A lifting table hides its mechanism behind three nested covers, and this is half of the middle one. It must go on after the mechanism is in place.

The lower cover measures 962 x 370 mm outside, the upper one 995 x 403 inside. Guide pads fill the spaces between, and want 7.5 mm on each side. At the table's highest the lower cover ends 275 above the floor and the upper one begins at 496; both laps should be 10 or more. From there the upper cover and the deck sink by 400, and ours by 200. At the lowest the deck is 337 above the floor, and the four posts under it, which stand over our long sides, end at 312.

The halves are joined in the middle of the short sides. A tapped strap, welded into one half, lies behind the other, with M4 threads 14 past the joint, at 286.5 and 481.5 at the highest position. Hangers are welded in as well. Shoes and mops hit it. 800 a year.

Splitting the cover across its short sides gives two U shapes that close round the mechanism from front and rear. Each is one sheet with two bends. I use 1.5 mm DC01 steel, which takes the welded strap and hanger and shrugs off a shoe; it is painted after welding.

Outside it measures 980 across and 194 from the table's middle. That leaves 7.5 to the lower cover and 7.5 to the upper one, as the pads want. Each end stops 0.5 short of the middle, so the seam is 1 mm.

The height is 252. At the top position the sheet runs from 257.5 to 509.5, so it laps the lower cover by 17.5 and the upper by 13.5. At the bottom it runs from 57.5 to 309.5, 27.5 under the deck but only 2.5 under its posts, so the sheet can't grow upward.

Only one end has screw holes, two of 4.5 mm. The other end takes the strap, so front and rear halves are the same piece.

The part in CadQuery (millimetres):

```python
"""Middle tier half. Heights are above the floor, with the cover 41.5 below its highest position; x and y run from the table's middle."""

import cadquery as cq

CLEARANCE = {3: 3.4, 4: 4.5, 5: 5.5, 6: 6.6, 8: 9, 10: 11}  # ISO 273, medium
PLINTH = (962, 370)
SKIN = 1.5
TIER_GAP = 9
MIDDLE_TIER = (216, 468)
SPLICE_Z = (245, 440)
SPLICE_Y = 14


def tier_size(k):
    """Half length and half depth of the pedestal's cover k, from the plinth up."""
    return PLINTH[0] / 2 + k * TIER_GAP, PLINTH[1] / 2 + k * TIER_GAP


def tier_half(k, low, high):
    """The front half of cover k, between two heights of the room."""
    x, y = tier_size(k)
    inside = (
        cq.Workplane("XY", origin=(0, -y + SKIN, low))
        .box(2 * (x - SKIN), y - SKIN - 0.5, high - low, centered=(True, False, False))
        .edges("|Z and <Y")
        .fillet(3)
    )
    return (
        cq.Workplane("XY", origin=(0, -y, low))
        .box(2 * x, y - 0.5, high - low, centered=(True, False, False))
        .edges("|Z and <Y")
        .fillet(3 + SKIN)
        .cut(inside)
    )


holes = (
    cq.Workplane("YZ", origin=(-tier_size(1)[0], 0, 0))
    .pushPoints([(-SPLICE_Y, z) for z in SPLICE_Z])
    .circle(CLEARANCE[4] / 2)
    .extrude(SKIN)
)

half = tier_half(1, *MIDDLE_TIER).cut(holes)

result = half
```
